A 6 kg aircraft stands on two carbon skid tubes, each 18 mm in diameter and 328 mm long. Cap the tube ends so that only the caps touch the ground. Halfway along each tube sits a sleeve 22 mm across, which must stay clear of flat ground. A level landing puts 45 N on each cap, and one that lands on an end puts 90 N on it. The caps meet grass, gravel, rain and sun at -20 to 50 °C, must stay on in use, and are replaced by hand when worn. The aircraft has four, so 16,000 are needed a year.

Grip, cushioning and weather all point to rubber. EPDM stands sun and frost, and a weighed charge pressed in a two-part mould forms the cap in one step.

The cap is 29 mm across. Its radius is 3.5 mm more than the sleeve's, so the rubber can squash that far before the sleeve touches. Around the tube the wall is 6 mm thick before it stretches.

It covers 20 mm of tube and stands 4 mm beyond the end. The bore is 17.2 mm at the mouth and 17.0 mm at the tube's end, so it stretches onto the 18 mm tube and holds by friction. Moulding can leave the bore 0.2 mm too wide and the rubber's growth at 50 °C adds 0.1 mm. A bore only 0.1 to 0.3 mm tight could lose all its grip to that, and the cap would come off; this one is 0.8 to 1.0 mm tight, and keeps at least 0.5 mm. A flared mouth starts it. The tube bears on a closed end, 2.8 mm thick in the middle, so the tube's edge can't cut its way out.

Both shoulders are rounded to 6 mm, to slide over grass and not dig in. The outside is largest at mid-length, where the mould parts.

CAD program (CadQuery, mm):

```python
"""Skid bumper. z = 0 is the end of the skid."""

import cadquery as cq

SKID_D = 18
BUMPER_D, BUMPER_L, BUMPER_END = 29, 24, 4


def rims(body, radius):
    """The circular edges of the given radius."""
    return body.edges("%CIRCLE").filter(lambda e: abs(e.radius() - radius) < 0.01).vals()


r, low = BUMPER_D / 2, BUMPER_END - BUMPER_L
bumper = (
    cq.Workplane("XZ")
    .polyline([
        (0, BUMPER_END - 1.2), (7, BUMPER_END - 1.2), (7.6, BUMPER_END), (10.6, BUMPER_END),
        (r - 0.2, BUMPER_END - 6), (r, low / 2 + BUMPER_END / 2), (r - 0.2, low + 6), (11, low),
        (SKID_D / 2 + 0.3, low), (SKID_D / 2 - 0.4, low + 1), (SKID_D / 2 - 0.5, 0), (0, 0),
    ])  # the bore is 0.8 to 1 mm tight on the tube
    .close()
    .revolve(360, (0, 0, 0), (0, 1, 0))
)
bumper = bumper.newObject(rims(bumper, 10.6) + rims(bumper, 11)).fillet(1)
bumper = bumper.newObject(rims(bumper, r - 0.2)).fillet(6)

result = bumper
```
